Where two 28 mm steel pipes cross at right angles and touch, a pair of these pieces must hold them together, one over each pipe. The joints carry a cart's drive unit, which in a skid tries to lift the upper pipe off the lower with 350 N and to slide it with about 110 N. Neither pipe may be drilled, and both run on past the joint. Each cart has ten such crossings, so 2,000 pieces are made a year, for use indoors.

Two pieces face each other a quarter turn apart, so I want one shape that mates with itself. It is a strap, 30 mm wide and 2 mm thick, bent over the pipe, with ears at two opposite corners. One ear has a 5.5 mm clear hole, the other an M5 thread. Each lies 24 mm from the centre both ways, outside both pipes. Turned over and round, the clear hole of one half meets the thread of the other, so there is no left or right.

The ears stop 0.5 mm short of the plane where the pipes touch. A pair therefore starts with a 1 mm gap, and until it closes the screws squeeze the pipes, not the ears. That squeeze resists the sliding. The lifting force is 175 N a screw, little for M5. The ears are the weak spot. To hold 110 N by friction of 0.15 on both sides of a pipe, while 350 N lifts it, each screw must pull with about 271 N. It sits 9 mm beyond the strap's edge, where the ear is 12 mm wide and 2 mm thick: 271 x 9 / 8 = 305 MPa. DC01 may yield at 140 MPa, so ears of that steel would bend and the joint could slip.

Stronger steel alone is no cure, for it is no stiffer. At 271 N the ear bends by 0.04 mm. The strap's leg with its bend, 14.2 mm long, takes the pull mostly on its near half and adds 271 x 9 x 14.2 x 9 / (210,000 x 10) = 0.15 mm. Twist brings the whole to perhaps 0.35 mm. Ears that stop only 0.15 mm short of the plane would meet at about 0.15 / 0.35 x 271 = 116 N a screw, with the pipes squeezed too little.

So the part is made of S500MC, 2 mm thick. That yields at 500 MPa and still bends to the 2 mm inside radius. The ears also stop 0.5 mm short of the plane, not 0.15 (SADDLE_GAP). Tightened until they meet, they then pull with about 0.5 / 0.35 x 271 = 387 N a screw, less what the pipes give. That puts at most 387 x 9 / 8 = 435 MPa in the ear. Should they prove stiffer, they yield a little but still pull with up to 12 x 500 / 9 = 667 N. As their stiffness is only estimated, a pair on two pipes must first be shown to hold 110 N of sliding under 350 N of lift. The strip is laser cut, formed over a mandrel and zinc plated.

The part in CadQuery (millimetres):

```python
"""Cross saddle."""

import cadquery as cq

PIPE = 28
STRAP_T = 2  # S500MC: DC01 would yield in the ears
SADDLE_GAP = 0.5  # from each ear to the plane where the pipes touch, so that the screws squeeze the pipes before the ears meet
CROSS_RIM, CROSS_SCREW, CROSS_EAR = 1, 10, 6
CLEARANCE = {3: 3.4, 4: 4.5, 5: 5.5, 6: 6.6, 8: 9}  # ISO 273, medium

d = PIPE

r, half, screw = d / 2, d / 2 + CROSS_RIM, d / 2 + CROSS_SCREW
edge, z = screw + CROSS_EAR, SADDLE_GAP - r
outer = r + STRAP_T
foot = r + 2 * STRAP_T  # where the flat of each ear begins
top = z + STRAP_T
bend = z + 2 * STRAP_T  # where the upright sides begin

strap = (
    cq.Workplane("XZ")
    .moveTo(-edge, z)
    .lineTo(-foot, z)
    .tangentArcPoint((-r, bend), relative=False)
    .lineTo(-r, 0)
    .threePointArc((0, r), (r, 0))
    .lineTo(r, bend)
    .tangentArcPoint((foot, z), relative=False)
    .lineTo(edge, z)
    .lineTo(edge, top)
    .lineTo(foot, top)
    .tangentArcPoint((outer, bend), relative=False)
    .lineTo(outer, 0)
    .threePointArc((0, outer), (-outer, 0))
    .lineTo(-outer, bend)
    .tangentArcPoint((-foot, top), relative=False)
    .lineTo(-edge, top)
    .close()
    .extrude(half, both=True)
)

ear = ((edge + foot) / 2, edge / 2)
result = (
    cq.Workplane("XY", origin=(0, 0, top))
    .pushPoints([ear, (-ear[0], -ear[1])])
    .rect(edge - foot, edge)
    .extrude(-STRAP_T)
    .union(strap)
    .edges("|Z")
    .edges("<X or >X")
    .fillet(5)
    .pushPoints([(screw, screw)])
    .hole(CLEARANCE[5])
    .pushPoints([(-screw, -screw)])
    .hole(5)
)
```
